This upright wall joins the machinery bay of a driverless stacker to its mast. x runs from the centre line, z from the floor; the wall's front face is at y 595.

- Join side plates (x ±620 to ±635, tops at z 1,345), floor plates at z 60, and mast cheeks in front (x ±391 to ±421).
- Bearers at x ±235 to ±275 push up with the drive wheel's 19 kN, 380 mm behind.
- End flush with a cover 1,270 wide, 1,450 high at its shoulders and 1,434 in the middle, with 85 mm corners. Its M6 screws sit at x ±524, z 1,422.
- Hold from behind: controls, M8, x ±246, z 672, 990, 1,120; valve block, M8, x −408 and −292, z 693 and 861; battery, M12, x 350 and 520, z 975.
- Hold in front: valve, M8, x ±45, z 838 and 962.
- Pass pipes at x 0, z 140 and x ±20, z 205, and cable bundles at x ±430, z 1,340 and x −101, z 1,375.

The wall carries 19 kN × 0.38 m = 7.2 kN m from the drive end into the mast's root, and the controls and valves hang on it. One S355 plate, cut to outline and drilled in a jig, does both.

I make it 20 mm thick so that the equipment screws into the plate itself. An M8 × 25 screw through a 10 mm base finds 15 mm of thread, and nobody has to hold a nut on the far side.

Up to z 1,345 the plate fits between the side plates at ±620. Above them it steps out to ±635 and follows the cover's end, including the shallow dip in the middle. One window, 260 × 110 with 30 mm corners, passes all the pipes low down. Three 50 mm holes near the top take the cables in grommets. The cover's screws get 6.6 mm clearance holes. The plate is welded in and coated with the chassis.

The part in build123d (millimetres):

```python
"""Bulkhead, drawn lying flat: x is the truck's x, y the height above the floor, and z runs rearward from the wall's front face."""

from build123d import *

CLEAR = {3: 3.4, 4: 4.5, 5: 5.5, 6: 6.6, 8: 9, 10: 11, 12: 13.5, 16: 17.5, 20: 22, 24: 25}  # clearance hole for each metric thread
CUT = Mode.SUBTRACT
BOTH = (-1, 1)  # left, right


def grid(xs, ys):
    return [(x, y) for x in xs for y in ys]


def both(*xs):
    return [s * x for x in xs for s in BOTH]


BODY_HALF = 635
BODY_FRONT = 595
BULKHEAD_T = 20
BODY_BACK = BODY_FRONT - BULKHEAD_T  # the bulkhead's rear face
COVER_FOOT = 185
COVER_FRONT = BODY_BACK - 2
SIDE_EDGE = [(150, COVER_FOOT), (184, 240), (228, 763, 3000), (322, 1288, 50), (COVER_FRONT, 1347)]  # where the red cover meets the side plate
HEAD_BLOCK = (524, 20, 30, 1422)  # x, width, length, height of its screw
UNDERSIDE = 60
SIDE_T = 15
SIDE_IN = BODY_HALF - SIDE_T
SHUT_LINE = 2  # gap round the red cover
SIDE_TOP = SIDE_EDGE[-1][1] - SHUT_LINE
BULKHEAD_TOP = [(BODY_HALF, 1450, 85), (505, 1450, 200), (405, 1434, 200)]
HOSE_WINDOW = (-130, 130, 120, 230)
HARNESS_D, HARNESS_HOLES = 50, [(-430, 1340), (430, 1340), (-101, 1375)]
BLOCK_AT = (-350, 777)
BLOCK_SCREWS = grid(both(58), both(84))
VALVE_BLOCK_SCREWS = [(BLOCK_AT[0] + u, BLOCK_AT[1] + v) for u, v in BLOCK_SCREWS]
TILT_VALVE_Z = 900
TILT_VALVE_SCREWS = grid(both(45), (TILT_VALVE_Z - 62, TILT_VALVE_Z + 62))
BATTERY_SCREW_X = (350, 520)
BATTERY_EAR_Z = 975
CONTROL_PLATE = (258, 660, 1320)
CONTROL_PLATE_SCREWS = grid(both(CONTROL_PLATE[0] - 12), (CONTROL_PLATE[1] + 12, 990, 1120))


def mirrored(*half):
    """The corners of a symmetric outline from those of its right half."""
    return [*half, *[(-c[0], *c[1:]) for c in reversed(half) if c[0]]]


def outline(*corners, on=Plane.XY):
    """A sketch through corners (u, v) or (u, v, radius)."""
    turn = sum(a[0] * b[1] - a[1] * b[0] for a, b in zip(corners, corners[1:] + corners[:1]))
    with BuildSketch() as sketch:
        Polygon(*[c[:2] for c in (corners if turn > 0 else corners[::-1])], align=None)
        for u, v, radius in (c for c in corners if len(c) > 2):
            fillet(sketch.vertices().sort_by_distance((u, v, 0))[0], radius)
    return on * sketch.sketch


def oblong(u0, u1, v0, v1, radius=0, on=Plane.XY):
    return outline(*[(*c, radius) if radius else c for c in ((u0, v0), (u1, v0), (u1, v1), (u0, v1))], on=on)


def drill(d, *spots):
    """Through holes in the piece that is being built."""
    with Locations(*spots):
        Hole(d / 2)


def block(x0, x1, y0, y1, z0, z1, radius=0, mode=Mode.ADD):
    extrude(oblong(x0, x1, y0, y1, radius, on=Plane.XY.offset(z0)), z1 - z0, mode=mode)


with BuildPart() as plate:
    extrude(outline(*mirrored((SIDE_IN, UNDERSIDE), (SIDE_IN, SIDE_TOP), (BODY_HALF, SIDE_TOP), *BULKHEAD_TOP)), BULKHEAD_T)
    block(*HOSE_WINDOW, 0, BULKHEAD_T, 30, CUT)
    drill(HARNESS_D, *HARNESS_HOLES)
    drill(CLEAR[6], *grid(both(HEAD_BLOCK[0]), [HEAD_BLOCK[3]]))
    drill(8, *CONTROL_PLATE_SCREWS, *VALVE_BLOCK_SCREWS, *TILT_VALVE_SCREWS)
    drill(12, *grid(BATTERY_SCREW_X, [BATTERY_EAR_Z]))

result = plate.part
```
